Where the lead leaves a waterproof mini servo, we need a seal that also eases the bend. The lead is a flat ribbon of three cores, each 1.3 mm across, side by side.

It passes a window in the end wall: 4.6 wide, 2 high, with round ends, through 0.95 mm of aluminium. Take the window's centre as the datum. A vee groove, 0.65 deep, runs across the outside of the wall from 1.05 to 2.35 above it. The case has a removable bottom cover whose seam runs 1.8 below it, and the cover must come off without disturbing the lead. Inside, there is room 6.8 wide and 1.4 above and below centre, and a circuit board starts 1.5 behind the wall. Outside, keep within 4 mm of the wall.

The part is pushed in from outside and must stay there when somebody tugs the lead. Expect puddles, grit and traces of grease; the target is IP67. We use 1,500 a year.

It must squeeze through a window and then seal it, so it is rubber; nitrile stands the grease. It is compression moulded round a blade that leaves the ribbon's opening.

The neck is 4.8×2.2, oversize by 0.2 both ways, so the window compresses it all round. Behind the wall a barb of 5.8×2.8 springs out and resists a tug. It is 0.9 long, which stops 0.6 short of the board, and its end is chamfered by 0.4 to start it through the window.

Outside, a collar of 6.6×3.2 covers the window's edge. Above the window it finds only 0.05 of flat wall before the groove, so there the neck has to seal, not the collar. It sits 0.2 low, so its lower edge lands exactly on the seam and the cover comes away freely. From there a nose tapers to 5×2.3 and ends 2.9 from the wall, so the rubber bends more easily toward its tip.

The opening follows the ribbon: three round ways of 1.25, each 0.05 tighter than its core, joined by a web 0.7 high. That grip alone neither seals nor holds: the web leaves fine channels in the valleys between the cores, and a tug could slide the lead through. So the grommet is pushed in empty, the ribbon is threaded through it, and silicone bonds the ribbon in the opening and the grommet to the wall.

CAD program (CadQuery, mm):

```python
"""Grommet. Along z, from the outer face of the end wall outward; +y points to the base."""

import cadquery as cq

BASE_SEAM = 2.8
SKIRT = 0.35
GLAND_W = 0.6
WALL = SKIRT + GLAND_W
WINDOW = (4.6, 2)  # width and height of the opening in the end wall; its ends are round
CORE_D, LEAD_Z = 1.3, 4.6
GROMMET_COLLAR, GROMMET_COLLAR_L, GROMMET_R = (6.6, 3.2), 1.1, 0.4  # the collar's lower edge lies on the seam
GROMMET_ROOT, GROMMET_NOSE, GROMMET_L = (5.9, 2.7), (5, 2.3), 2.9
GROMMET_SQUEEZE = 0.2  # the neck is wider and higher than its window by this
GROMMET_BARB, GROMMET_BARB_L = (5.8, 2.8), 0.9  # pushed through the window, it springs out behind the wall
CORE_GRIP, RIBBON_WEB = 0.05, 0.7


def level(z):
    return cq.Workplane("XY", origin=(0, 0, z))


def rounded(size, radius):
    return cq.Sketch().rect(*size).vertices().fillet(radius).reset()


def ribbon_way():
    """The grommet's opening, a little tighter than the three cores."""
    return (
        cq.Sketch()
        .rarray(CORE_D, 1, 3, 1)
        .circle((CORE_D - CORE_GRIP) / 2)
        .reset()
        .rect(2 * CORE_D, RIBBON_WEB)
        .clean()
    )


way, inner, (wide, high) = ribbon_way(), WALL + GROMMET_BARB_L, (size + GROMMET_SQUEEZE for size in WINDOW)

collar = (
    cq.Workplane("XY")
    .center(0, LEAD_Z - BASE_SEAM - GROMMET_COLLAR[1] / 2)
    .placeSketch(rounded(GROMMET_COLLAR, GROMMET_R))
    .extrude(GROMMET_COLLAR_L)
)
nose = (
    level(GROMMET_COLLAR_L)
    .placeSketch(
        rounded(GROMMET_ROOT, GROMMET_R),
        rounded(GROMMET_NOSE, GROMMET_R).moved(cq.Location((0, 0, GROMMET_L - GROMMET_COLLAR_L))),
    )
    .loft()
)
neck = cq.Workplane("XY").slot2D(wide, high).extrude(-WALL)
barb = (
    level(-WALL)
    .placeSketch(rounded(GROMMET_BARB, 2 * GROMMET_R))
    .extrude(-GROMMET_BARB_L)
    .faces("<Z")
    .edges()
    .chamfer(GROMMET_R)
)
opening = level(-inner).placeSketch(way).extrude(inner + GROMMET_L)

result = collar.union(nose).union(neck).union(barb).cut(opening)
```
